Two wheels of a heavy caster turn side by side in one fork, on an axle that stands still. Design that axle.

All positions are from the fork's middle:

- The fork's cheeks are 20 mm thick, with outer faces at ±128 mm and holes of 50 mm H7, chamfered 1 mm at both faces.
- The wheels' middles lie at ±54 mm. Each runs on two taper roller bearings of 50 mm bore, with loose rings and sleeves between the cheeks.
- The axle is pushed through all of these from one side, and must draw the cheeks against the stack.
- A locknut M45 x 1.5, 13 mm wide, is given.
- Load: up to 22 kN a wheel, with shocks.
- Each wheel is greased at its middle through a nipple M10 x 1 that is reached from the axle's end. The sleeve there has a groove 6 mm wide in its bore, and holes that lead the grease on into the wheel.
- Floor dust and chips; 240 a year.

Bending comes first. Each wheel's 22 kN acts 64 mm from the middle of its cheek, so the axle carries 1.4 kN m between the wheels. At 50 mm diameter that is 115 MPa. Even tripled at a grease hole it is about 345 MPa, so the material is quenched and tempered 42CrMo4, with a yield near 650. The axle is turned from bar and its shank ground to 49.97 mm, to slide through bearings and cheeks.

A head of 66 x 10 mm bears on one cheek, and the locknut on the other. The shank ends at 126 mm, 2 mm inside the cheek's face, so the nut clamps the cheek and not the axle's shoulder. A 4 mm relief ends the thread cleanly.

With a plain round head, nothing would surely hold the axle while the nut is tightened or freed, so the head has two flats, 60 mm across, for a spanner. The hole's chamfer is 52 mm wide at the cheek's face, which leaves the head a seat of 4 mm even at the flats. No grinding wheel can cut a sharp corner between head and shank, so this corner has a radius of 0.6 mm, which the 1 mm chamfer of the cheek's hole clears.

The shank's leading edge has a 2.5 mm chamfer that lifts loose rings into line as it passes.

A 9 mm way is drilled from each end, and a 5 mm cross hole opens at ±54 mm. Each wheel thus has its own nipple and gets its own grease.

CAD program (CadQuery, mm):

```python
"""Caster axle."""

import cadquery as cq

SIDES = (1, -1)  # the nut's end, the head's end
LEAD_IN = 1
TWIN_PITCH = 108
CASTER_NUT = (45, 1.5, 65, 13)
RELIEF_L, RELIEF_DEPTH = 4, 1.5
CHEEK_T = 20
TAPER_BORE = 50
FORK_HALF = TWIN_PITCH + CHEEK_T  # welded on a mandrel 0.6 wider than its wheels, and drawn in by the axle's nut; drawn so
PIN_HEAD, PIN_HEAD_T, PIN_END, PIN_PLAY, PIN_CONE = 66, 10, FORK_HALF + 16, 0.03, 2.5
PIN_FLATS, PIN_ROOT_R = 60, 0.6  # width across the head's flats, and radius between head and shank
GREASE_WAY, GREASE_CROSS, NIPPLE_THREAD = 9, 5, 10


def rim(d, z):
    """Picks the round edge about z at the given diameter and z."""
    return lambda e: abs(2 * e.radius() - d) < 0.2 and abs(e.Center().z - z) < 0.01


PIN_D, PIN_SHOULDER = TAPER_BORE - PIN_PLAY, FORK_HALF - 2
PIN_ENDS = (PIN_END, -FORK_HALF - PIN_HEAD_T)
GREASE_END = TWIN_PITCH / 2 - GREASE_CROSS

thread, relief = CASTER_NUT[0] / 2, CASTER_NUT[0] / 2 - RELIEF_DEPTH
axle = (
    cq.Workplane("XZ")
    .polyline([(0, PIN_ENDS[1]), (PIN_HEAD / 2, PIN_ENDS[1]), (PIN_HEAD / 2, -FORK_HALF), (PIN_D / 2, -FORK_HALF), (PIN_D / 2, PIN_SHOULDER),
               (relief, PIN_SHOULDER), (relief, PIN_SHOULDER + RELIEF_L), (thread, PIN_SHOULDER + RELIEF_L), (thread, PIN_END), (0, PIN_END)])
    .close()
    .revolve(360, (0, 0, 0), (0, 1, 0))
)
axle = axle.faces("<Z or >Z").edges().chamfer(LEAD_IN)
axle = axle.edges("%CIRCLE").filter(rim(PIN_D, PIN_SHOULDER)).chamfer(PIN_CONE)  # lifts rings and sleeves into line
axle = axle.edges("%CIRCLE").filter(rim(PIN_D, -FORK_HALF)).fillet(PIN_ROOT_R)  # clears the chamfer of the cheek's hole

flats = (
    cq.Workplane("XY", origin=(0, 0, PIN_ENDS[1]))
    .pushPoints([(s * PIN_HEAD / 2, 0) for s in SIDES])
    .rect(PIN_HEAD - PIN_FLATS, PIN_HEAD)
    .extrude(PIN_HEAD_T)
)
axle = axle.cut(flats)  # flats for a spanner

for s, end in zip(SIDES, PIN_ENDS):  # a grease way to each wheel
    mouth = cq.Workplane("XY", origin=(0, 0, end))
    axle = axle.cut(mouth.circle(GREASE_WAY / 2).extrude(-s * (abs(end) - GREASE_END)))
    axle = axle.cut(mouth.circle(NIPPLE_THREAD / 2).extrude(-s * 10))  # tapped M10 x 1
    axle = axle.cut(cq.Workplane("YZ", origin=(0, 0, s * TWIN_PITCH / 2)).circle(GREASE_CROSS / 2).extrude(PIN_D))

result = axle
```
